A servo motor's cables plug into connectors on its roof. This part encloses them to IP65 and must be earthed.

Take the roof face and the middle of its four M3 threads as datum; these lie at ±23 mm across and ±34.5 mm along.
- A 1.6 mm gasket, 3 mm wide, runs inside the screws round an opening 44 x 75 mm, which narrows to 32 mm at both ends to clear them. It works at 1.25 mm.
- Plugs and their wires need 25 mm over the roof.
- The cables leave through an upright face 46 mm behind the datum. Two clamp plates, 54.5 x 27 mm, bolt there with M4 screws 46 mm apart, 14.75 mm over the roof.
- They press in a rubber grommet centred 1 mm lower, tapering from 36.5 x 21 to 30.4 x 18 mm over 6 mm. A 17 mm wide plug must pass behind it.

Stay under 43 mm over the roof. Yearly need: 12,000.

At 12,000 a year a die with a slide for the cable face is justified, so the hood is one A380 casting with walls of about 2.5 mm, on a skirt about 5 mm thick that covers the gasket. Its ceiling stands 25.75 mm over the roof, just above the wires.

Four feet, 1.25 mm high, set the gasket's squeeze at 0.35 mm whatever the screw torque. They are faced and left bare, so they also carry the earth.

The front screws sit on ledges 12.8 mm above the hood's underside, which is itself 1.25 mm over the roof. At the rear the body narrows to a neck 38 mm wide, which gives the screw heads room at 8.8 mm, ahead of the cable flange. The neck then flares out again into that flange, behind its M4 threads.

The flange is 5 mm thick and matches the clamp plates. Its opening is the grommet's own taper, so pressing the rubber in squeezes it all round. At the bottom of the taper a 30.4 x 18 mm window passes the 17 mm plug on its side.

The model, in FreeCAD:

```python
"""Hood. z = 0 is its underside, 1.25 over the roof; y points to the shaft end, and the middle of the roof's four M3 threads is at y = -47.
A name that ends in _S is a distance behind y = 0."""

import FreeCAD as App
import Part
from FreeCAD import Vector
from math import radians, tan

WELL = ((11, 9.5), (22, 22), (22, 71.5), (13.5, 78), (13.5, 84.5))  # half of the well in the roof: x, _S
M3_HOLE = 3.4
GASKET_GAP = 1.25
HOOD_W, HOOD_H, HOOD_FRONT_S, HOOD_REAR_S, HOOD_CORNER_R = 54.5, 27, 6, 93, 4.5
LEDGE_H, NOTCH_H = 12.8, 8.8
CROWN_W, CROWN_NOSE_W, CROWN_CUT, CROWN_R = 48.5, 26, 12, 3
NOTCH_X, NOTCH_S, ENTRY_FLANGE_T = 19, 77, 5
FLARE_S, FLARE_ANGLE, FLARE_R = 83.5, 55, 4  # where the neck blends out into the entry flange
HOOD_WALL, HOOD_DRAFT = 2.5, 1
ROOM = (*WELL[:3], (16, 76), (16, 84.5))  # half of the room under the hood: x, _S
ROOM_R, FOOT_D = 2, 6.6
HOOD_SCREW_X, HOOD_SCREWS_S = 23, (12.5, 81.5)
ENTRY_SCREW_X = 23
ENTRY_DROP = 1
WINDOW, WINDOW_R = (30.4, 18), 3.4  # the power plug, as wide as its connector, passes it on its side
SEAT_MOUTH = (36.5, 21)
SEAT_MOUTH_R = 6.5
SEAT_DEPTH = 6


def rounded_outline(corners, z=0, inset=0):
    """A closed wire at height z through corners (x, y, radius), counterclockwise, with its sides moved in by inset."""
    points = [Vector(x, y, z) for x, y, _ in corners]
    arcs = []
    for i, corner in enumerate(points):
        radius = corners[i][2]
        before = (corner - points[i - 1]).normalize()
        after = (points[(i + 1) % len(points)] - corner).normalize()
        side = 1 if before.x * after.y - before.y * after.x > 0 else -1  # -1 at an inward corner
        n1 = Vector(-before.y, before.x, 0) * side
        n2 = Vector(-after.y, after.x, 0) * side
        center = corner - before * (radius * tan(before.getAngle(after) / 2)) + n1 * radius
        r = radius - side * inset
        arcs.append((center - n1 * r, center - (n1 + n2).normalize() * r, center - n2 * r))
    edges = []
    for i, (start, middle, end) in enumerate(arcs):
        edges.append(Part.LineSegment(arcs[i - 1][2], start).toShape())
        edges.append(Part.Arc(start, middle, end).toShape())
    return Part.Wire(edges)


def tapered(corners, height, taper, z=0):
    """A solid from the outline at z that narrows by the taper angle over its height."""
    inset = abs(height) * tan(radians(taper))
    return Part.makeLoft([rounded_outline(corners, z), rounded_outline(corners, z + height, inset)], True, True)


def both_sides(half):
    return [*half, *[(-x, y, r) for x, y, r in reversed(half)]]


def rounded_rectangle(width, height, radius):
    return both_sides([(width / 2, -height / 2, radius), (width / 2, height / 2, radius)])


def room_corners(points=ROOM):
    """The room under the hood, seen from above, with y toward the shaft end."""
    return both_sides([(x, -s, ROOM_R) for x, s in reversed(points)])


def hood_screw_places():
    return [(side * HOOD_SCREW_X, s) for s in HOOD_SCREWS_S for side in (-1, 1)]


def entry_plane(s=HOOD_REAR_S):
    """An upright plane in the hood at the middle of its entry flange, facing the rear."""
    return App.Placement(Vector(0, -s, HOOD_H / 2), App.Rotation(Vector(1, 0, 0), 90))


def fillet_top(solid, z, radius):
    return solid.makeFillet(radius, [e for e in solid.Edges if e.CenterOfMass.z > z - 0.01])


def hood_room():
    height = HOOD_H - HOOD_WALL
    return fillet_top(tapered(room_corners(), height, 1.5), height, 1)


def seal_seat():
    """The taper that the entry seal fills, from its narrow end at z = 0."""
    return Part.makeLoft([rounded_outline(rounded_rectangle(*WINDOW, WINDOW_R)),
                          rounded_outline(rounded_rectangle(*SEAT_MOUTH, SEAT_MOUTH_R), SEAT_DEPTH)], True, True)


def hood_window():
    """The window that the plugs pass through, behind the entry seal's seat."""
    floor = entry_plane(HOOD_REAR_S - SEAT_DEPTH) * App.Placement(Vector(0, -ENTRY_DROP, 0), App.Rotation())
    window = tapered(rounded_rectangle(*WINDOW, WINDOW_R), -4, 2)
    return window.fuse(seal_seat()).transformed(floor.toMatrix())


def hood_screw_holes():
    """Cored from below, so they widen downward."""
    holes = []
    for (x, s), seat in zip(hood_screw_places(), (LEDGE_H, LEDGE_H, NOTCH_H, NOTCH_H)):
        depth = seat + GASKET_GAP
        holes.append(Part.makeCone(M3_HOLE / 2 + depth * tan(radians(1.5)), M3_HOLE / 2, depth, Vector(x, -s, -GASKET_GAP)))
    return holes


def entry_flange_back():
    """The space behind the entry flange's front face, which leans by the draft."""
    space = Part.makeBox(200, 50, 100, Vector(-100, -50, -50))
    space.Placement = App.Placement(Vector(0, ENTRY_FLANGE_T - HOOD_REAR_S, 0), App.Rotation(Vector(1, 0, 0), HOOD_DRAFT))
    return space


def entry_flange():
    flange = tapered(rounded_rectangle(HOOD_W, HOOD_H, HOOD_CORNER_R), ENTRY_FLANGE_T, HOOD_DRAFT)
    flange = flange.transformed(entry_plane(HOOD_REAR_S - ENTRY_FLANGE_T).toMatrix())
    return flange.common(entry_flange_back())


def hood_casting():
    skirt = both_sides([(HOOD_W / 2, -HOOD_REAR_S, HOOD_CORNER_R), (HOOD_W / 2, -HOOD_FRONT_S, HOOD_CORNER_R)])
    flare = NOTCH_X + (HOOD_REAR_S - FLARE_S) * tan(radians(FLARE_ANGLE))
    crown = both_sides([(flare, -HOOD_REAR_S - 10, FLARE_R), (flare, -HOOD_REAR_S, FLARE_R), (NOTCH_X, -FLARE_S, FLARE_R), (NOTCH_X, -NOTCH_S, 1.5),
                        (CROWN_W / 2, -NOTCH_S, 3.6), (CROWN_W / 2, -HOOD_FRONT_S - CROWN_CUT, 6), (CROWN_NOSE_W / 2, -HOOD_FRONT_S - 0.4, 5)])
    hood = fillet_top(tapered(crown, HOOD_H - NOTCH_H, HOOD_DRAFT, NOTCH_H), HOOD_H, CROWN_R)

    # the ledge ends at a drafted step down to the notch
    step_y, rear_y = -NOTCH_S + 4, -HOOD_REAR_S - 10
    lean = (HOOD_H - NOTCH_H) * tan(radians(HOOD_DRAFT))
    notch = Part.Face(Part.makePolygon([
        Vector(-HOOD_W, step_y, NOTCH_H),
        Vector(-HOOD_W, step_y + lean, HOOD_H),
        Vector(-HOOD_W, rear_y, HOOD_H),
        Vector(-HOOD_W, rear_y, NOTCH_H),
        Vector(-HOOD_W, step_y, NOTCH_H),
    ])).extrude(Vector(2 * HOOD_W, 0, 0))
    hood = hood.fuse(tapered(skirt, LEDGE_H, HOOD_DRAFT).cut(notch))
    hood = hood.cut(entry_flange_back()).fuse(entry_flange())

    # feet that limit the gasket's squeeze; they are faced, and earth the hood on the bare roof
    for x, s in hood_screw_places():
        hood = hood.fuse(Part.makeCylinder(FOOT_D / 2, GASKET_GAP, Vector(x, -s, -GASKET_GAP)))
    hood = hood.removeSplitter()
    for hole in hood_screw_holes():
        hood = hood.cut(hole)
    return hood.cut(hood_room()).cut(hood_window())


hood = hood_casting()
for x in (-ENTRY_SCREW_X, ENTRY_SCREW_X):
    hood = hood.cut(Part.makeCylinder(2, HOOD_REAR_S - FLARE_S, Vector(x, -HOOD_REAR_S, HOOD_H / 2), Vector(0, 1, 0)))  # M4

result = hood.removeSplitter()
Part.show(result)
```
